This pinion drives the first spur stage of a robot's base axis. We need 1,500 a year.

All heights run from the motor's mounting face into the gear case. The motor's shaft is 40 mm thick and ends at 6 mm. It has a plain 25 mm bore, 30 mm deep, to take the pinion.

The mating wheel has 96 teeth of module 3, 20° pressure angle, no profile shift, and lies from 48 to 74 mm. Its axis is 180 mm from the motor's. Its teeth are thinned by 0.1 mm; the mesh may have 0.2 mm of play, since a 50:1 reducer follows.

The motor gives 100 N m at its peak and turns at up to 4,000 rpm, both ways. The pinion runs in gear oil. It goes in with the motor through a 92 mm round hole and has 78 mm of depth, where the reducer's own gears pass across its end.

The centre distance fixes the teeth: 2 × 180 / 3 − 96 = 24. Their tip circle is 78 mm, which passes the 92 mm hole. I make the teeth 30 mm long, so they overlap the wheel by 2 mm at each end, and thin them by 0.1 mm. They end at 76 mm, 2 mm clear of the reducer's gears.

At 100 N m the tooth force is 100 / 0.036 = 2.8 kN, about 650 MPa on the flanks. Case-hardened 16MnCr5 carries that easily. The piece is turned, hobbed, hardened, then ground on its seats.

A key would weaken a 25 mm shank and work loose under reversals, so I use a shrink fit. The shank is 25.05 mm and 28 mm long, which leaves 2 mm at the bottom of the bore. The fit's pressure is about 125 MPa, good for some 500 N m. A 40 mm collar, as thick as the shaft, stops against the shaft's end and carries the teeth out to the wheel.

The part in CadQuery (millimetres):

```python
"""Swing pinion."""

import math
import cadquery as cq

LEAD = 1  # lead-in chamfer of seats and spigots
SHRINK = 0.002  # interference of a gear's shrink fit, for each mm of its diameter
SHAFT, SOCKET = 40, 25  # diameters of the motor's shaft and of the socket in it
SHAFT_END, SOCKET_DEPTH = 6, 30  # the shaft stands out so far, and takes the pinion's shank so deep
MODULE, TEETH, PRESSURE, BACKLASH = 3, 24, 20, 0.1
Z0, Z1 = 46, 76  # z is measured from the motor's seat

tip = MODULE * (TEETH / 2 + 1)
root = MODULE * (TEETH / 2 - 1.25)


def polar(r, angle):
    return r * math.cos(math.radians(angle)), r * math.sin(math.radians(angle))


def involute(a):
    return math.tan(a) - a


def toothed():
    """A ring of involute teeth; a tooth lies on +x."""
    pressure = math.radians(PRESSURE)
    base = MODULE * TEETH / 2 * math.cos(pressure)
    thick = (MODULE * math.pi / 2 - BACKLASH) / (MODULE * TEETH) + involute(pressure)
    half = lambda r: math.degrees(thick - involute(math.acos(min(1, base / r))))
    low = max(base, root)
    radii = [low + (tip - low) * (k / 4) ** 1.5 for k in range(5)]
    ring = cq.Workplane("XY", origin=(0, 0, Z0)).moveTo(*polar(root, -half(low)))
    for middle in (360 * k / TEETH for k in range(TEETH)):
        up = [polar(r, middle - half(r)) for r in radii]
        down = [polar(r, middle + half(r)) for r in reversed(radii)]
        ring = (
            ring.lineTo(*up[0])
            .spline(up[1:], includeCurrent=True)
            .threePointArc(polar(tip, middle), down[0])
            .spline(down[1:], includeCurrent=True)
            .lineTo(*polar(root, middle + half(low)))
            .threePointArc(polar(root, middle + 180 / TEETH), polar(root, middle + 360 / TEETH - half(low)))
        )
    return ring.close().moveTo(0, 0).circle(root - 0.5).extrude(Z1 - Z0)


def shrunk(bore):
    """The shaft for a shrink fit."""
    return round(bore * (1 + SHRINK), 2)


lead = LEAD / 2
shank = shrunk(SOCKET) / 2  # shrunk into the motor's shaft
shank_end = SHAFT_END - SOCKET_DEPTH + 2
collar = SHAFT / 2
core = root - 0.5

profile = [
    (0, shank_end),
    (shank - lead, shank_end),
    (shank, shank_end + lead),
    (shank, SHAFT_END),
    (collar - lead, SHAFT_END),
    (collar, SHAFT_END + lead),
    (collar, Z0),
    (core, Z0),
    (core, Z1),
    (0, Z1),
]

piece = cq.Workplane("XZ").polyline(profile).close().revolve(360, (0, 0, 0), (0, 1, 0))

result = piece.union(toothed(), clean=False)
```
